Between a robot wrist's bevel gears and the torch cable there is an open hole. Whatever closes it also has to hold the end bearing of the bevel shaft.

Measured on the shaft's axis from the mouth of the hole, toward the cable:
- Hole: 44 mm bore to 3.5, then a shoulder with a 42 mm opening. The wall ends at 5.
- Bearing: 9 mm outside, 4 wide, from 2.5 to 6.5. It slides in with the shaft. Behind it a wave washer, 8.8 mm across, needs 0.8 mm and pushes with 10 N.
- A bevel wheel, 37 mm across, dips 1.5 mm past the mouth. Its rim passes 8 to 12 mm from the axis.
- The torch cable's surface is at 14.
- Radial load 170 N.
- Grease on the gear side, none on the other. 400 a year.

The bearing and its washer end at 7.3, but the wall already ends at 5. So the plug can't be a flat disc. It gets a nose 20 mm across that stands out to 9.3 and still leaves 4.7 mm to the cable.

The nose is closed, with 1.5 mm of metal at its thinnest, so no grease reaches the cable and no seal is needed. The 9 mm pocket is 4.8 mm deep: 4 for the bearing and 0.8 for the washer. The washer sits on a ledge round a 7.5 mm relief.

On the gear side the face is dished 2.5 mm deep. The wheel's rim, 1.5 mm past the mouth, then runs about 1 mm clear.

A rim 44.06 mm across and 3.5 mm long is pressed against the shoulder, which needs no screws in a space full of gears. The bearing presses with 170 / (9 × 4) = 5 MPa, little for 6061-T6. All of it is round, so it is turned from bar.

The model, in FreeCAD:

```python
"""Bevel plug. z runs along the shaft's axis toward the cable, with 0 at the wrist's centre; the mouth of the hole is at z = -28."""

import math
import FreeCAD as App
import Part
from FreeCAD import Vector

PRESS = 0.06


def turned(profile):
    """Revolves a profile of (diameter, level) or (diameter, level, chamfer) corners."""
    points = [Vector(d / 2, 0, z) for d, z in contour(profile)]
    face = Part.Face(Part.makePolygon(points + points[:1]))
    return face.revolve(Vector(0, 0, 0), Vector(0, 0, 1), 360)


def contour(profile):
    corners = []
    for before, (d, z, *edge), after in zip(profile[-1:] + profile[:-1], profile, profile[1:] + profile[:1]):
        for other in (before, after) if edge else ():
            share = edge[0] / math.hypot((other[0] - d) / 2, other[1] - z)
            corners.append((d + (other[0] - d) * share, z + (other[1] - z) * share))
        corners += [] if edge else [(d, z)]
    return corners


CHEEK_INNER = 23
SMALL_WAVE = (8.8, 7, 0.15, 0.8, 10)  # d, bore, t, high, newtons: at its working height
BEVEL_PLUG_D = 44
BEVEL_PLUG_Y = (-28, -24.5)
PLUG_BEARING = (4, 9, 4)
PLUG_BEARING_Y = -25.5
BEVEL_SHAFT_TIP = PLUG_BEARING_Y + PLUG_BEARING[2]
PLUG_SEAT_Y, PLUG_RELIEF_D = BEVEL_SHAFT_TIP + SMALL_WAVE[3], 7.5
BEVEL_PLUG = [(34, BEVEL_PLUG_Y[0]), (BEVEL_PLUG_D + PRESS, BEVEL_PLUG_Y[0]), (BEVEL_PLUG_D + PRESS, BEVEL_PLUG_Y[1], 0.3), (41, BEVEL_PLUG_Y[1]), (41, -CHEEK_INNER), (20, -CHEEK_INNER),
              (20, PLUG_SEAT_Y + 2, 1), (0, PLUG_SEAT_Y + 2), (0, PLUG_SEAT_Y + 0.5), (PLUG_RELIEF_D, PLUG_SEAT_Y + 0.5), (PLUG_RELIEF_D, PLUG_SEAT_Y), (PLUG_BEARING[1], PLUG_SEAT_Y),
              (PLUG_BEARING[1], PLUG_BEARING_Y, 0.5), (29, PLUG_BEARING_Y)]  # closed toward the torch cable, and dished for the bevel wheel

plug = turned(BEVEL_PLUG)

result = plug
Part.show(result)
```
